A small camera drone carries its gimbal ahead of the nose. Seen from the front, this piece guards the gimbal's right side and is the aircraft's right front foot. Datum: centre plane x = 0, y aft, ground z = 0.

- The lower shell's chin offers a flat slanted face through (x 35.5, z 36) and (x 23.5, z 0), from y -100 to -62. Its lower edge is at z 17.
- It has two 2.7 mm holes square to that face, at z 25.2, y -92 and -77.
- Above the chin a shoulder juts out, with its underside at z 34 and its front at y -100. Stay clear of it.
- The gimbal rolls about x 0, z 47 and sweeps a radius of 33.2 mm. It hangs on soft dampers, which let it shift 2 mm. The camera's front is at y -146 and must see forward and down.
- The shells' seam, z 44 to 45, should run on across the outside.
- Worst landing: 24 N upward on this foot alone.
- Outdoors, rain and knocks. 1,000 a year.

The guard has to lie on a slanted face and then stand upright beside the gimbal, so it is one plate with a kink at z 36. Its upright inner face at x 35.5 leaves 2.3 mm to the gimbal's sweep, and 0.3 mm once the dampers have given their 2 mm.

I mould it in glass-filled nylon, 3 mm thick. On landing, 24 N acts at 18 degrees to the plate, about 18 mm below the chin: 24 x sin 18 x 18 = 133 N mm, or some 2 MPa over the 51 mm wide section there.

The foot is 20 mm long. From it the lower edge rises forward to z 33 at y -148, which opens the view downward. A notch keeps the plate 2 mm under the shoulder and, with the draft, 0.5 mm ahead of it. The front edge is bevelled outside, and a 0.4 mm deep groove continues the seam.

The plate draws sideways from the mould with 0.6 degrees of draft. The two holes stand 18 degrees off that direction, so they are drilled afterwards.

The model, in build123d:

```python
"""Right cheek."""

import math
from collections import namedtuple
from build123d import *

SUB = Mode.SUBTRACT
Drilled = namedtuple("Drilled", "at along d depth tap thread sink ream", defaults=(0, 0, 0, False))


def tan(degrees):
    return math.tan(math.radians(degrees))


def pairs(*points):
    """Each point and its twin across the centre plane."""
    return [(side * p[0], *p[1:]) for p in points for side in (1, -1)]


NOSE_Y = -100
SEAM_LOW = 45
SEAM_GAP = 1
BILGE = [(35.5, 36), (23.5, 0)]  # the slant that chin and cheeks share
CHEEK_T = 3
CHEEK = [(-148, 54), (-148, 33), (-88, 0), (-68, 0), (-68, 32), (NOSE_Y - 0.3, 32), (NOSE_Y - 0.3, 50), (-116, 59), (-122, 59)]


def outline(points, plane=Plane.XY):
    """A closed polygon on a plane."""
    return plane * Face(Wire.make_polygon([(x, y, 0) for x, y in points]))


def turned(profile):
    """A body of revolution about Z from (radius, z) corners."""
    return Solid.revolve(outline(profile, Plane.XZ), 360, Axis.Z)


def pad(at, start, end, width, length, draft=0, plane=Plane.XY):
    """A rectangular rib or pocket, which narrows by the draft from its start to its end."""
    ends = [(start, 0), (end, abs(end - start) * tan(draft))]
    rims = [[(at[0] + i * (width / 2 - less), at[1] + j * (length / 2 - less)) for i, j in ((-1, -1), (1, -1), (1, 1), (-1, 1))] for _, less in ends]
    return Solid.make_loft([outline(rim, plane.offset(z)).outer_wire() for rim, (z, _) in zip(rims, ends)], ruled=True)


def drill(holes):
    """Takes drilled, tapped and countersunk holes out of the part being built."""
    for h in holes:
        r = h.d / 2
        mouth = [(h.sink / 2, 0), (r, h.sink / 2 - r)] if h.sink else [(h.tap / 2, 0), (h.tap / 2, h.thread), (r, h.thread)] if h.tap else [(r, 0)]
        add(Plane(h.at, z_dir=h.along) * turned([(0, 0), *mouth, (r, h.depth), (0, h.depth + 0.6 * r)]), mode=SUB)


def facet(a, b, c):
    """The facet through three corners, counter-clockwise from outside."""
    return Plane(a, z_dir=(Vector(b) - Vector(a)).cross(Vector(c) - Vector(a)))


def faceted(facets, inset=0, stock=None):
    """What a set of facets and their twins leave of the stock, each moved in by the inset."""
    with BuildPart() as block:
        add(stock or pad((0, 0), -60, 130, 200, 400))
        for plane in facets:
            plane = plane.offset(-inset)
            for origin, normal in list(zip(pairs(tuple(plane.origin)), pairs(tuple(plane.z_dir))))[:2 if abs(plane.z_dir.X) > 1e-6 else 1]:
                add(pad((0, 0), 0, 500, 1000, 1000, plane=Plane(origin, z_dir=normal)), mode=SUB)
    return block.part


BILGE_FACET = facet((BILGE[0][0], 0, BILGE[0][1]), (BILGE[1][0], 0, BILGE[1][1]), (BILGE[1][0], 1, BILGE[1][1]))
CHEEK_BOLT_AT = Vector(BILGE[0]) * 0.7 + Vector(BILGE[1]) * 0.3
CHEEK_BOLTS = [Plane(at, z_dir=out) for y in (-92, -77) for at, out in zip(pairs((CHEEK_BOLT_AT.X, y, CHEEK_BOLT_AT.Y)), pairs(tuple(BILGE_FACET.z_dir)))]


def cheek_panel(inner, outer):
    """The kinked plate of the right cheek, between two distances from its inner face."""
    upright = Plane((BILGE[0][0], 0, 0), z_dir=(1, 0, 0))
    stock = pad((50, -108), -30, 90, 100, 140)
    return faceted([upright, BILGE_FACET], -outer, stock) - faceted([upright, BILGE_FACET], -inner, stock)


def cheek_holes(side):
    return [Drilled(p.offset(CHEEK_T).origin, -p.z_dir, 2.7, CHEEK_T + 1) for p in CHEEK_BOLTS if p.origin.X * side > 0]


holes = cheek_holes(1)

inner, front = BILGE[0][0], CHEEK[0][0]
with BuildPart() as cheek:
    extrude(outline(CHEEK, Plane.YZ.offset(20)), amount=20, dir=(1, 0, 0), taper=0.6)
    add(cheek_panel(0, CHEEK_T), mode=Mode.INTERSECT)
    split(bisect_by=facet((inner + 1, front, 0), (inner + CHEEK_T, front + 5, 0), (inner + CHEEK_T, front + 5, 60)), keep=Keep.BOTTOM)
    add(pad((inner + CHEEK_T, -120), SEAM_LOW, SEAM_LOW - SEAM_GAP, 0.8, 60), mode=SUB)  # the shells' seam runs on as a groove
    drill(holes)

result = cheek.part
```
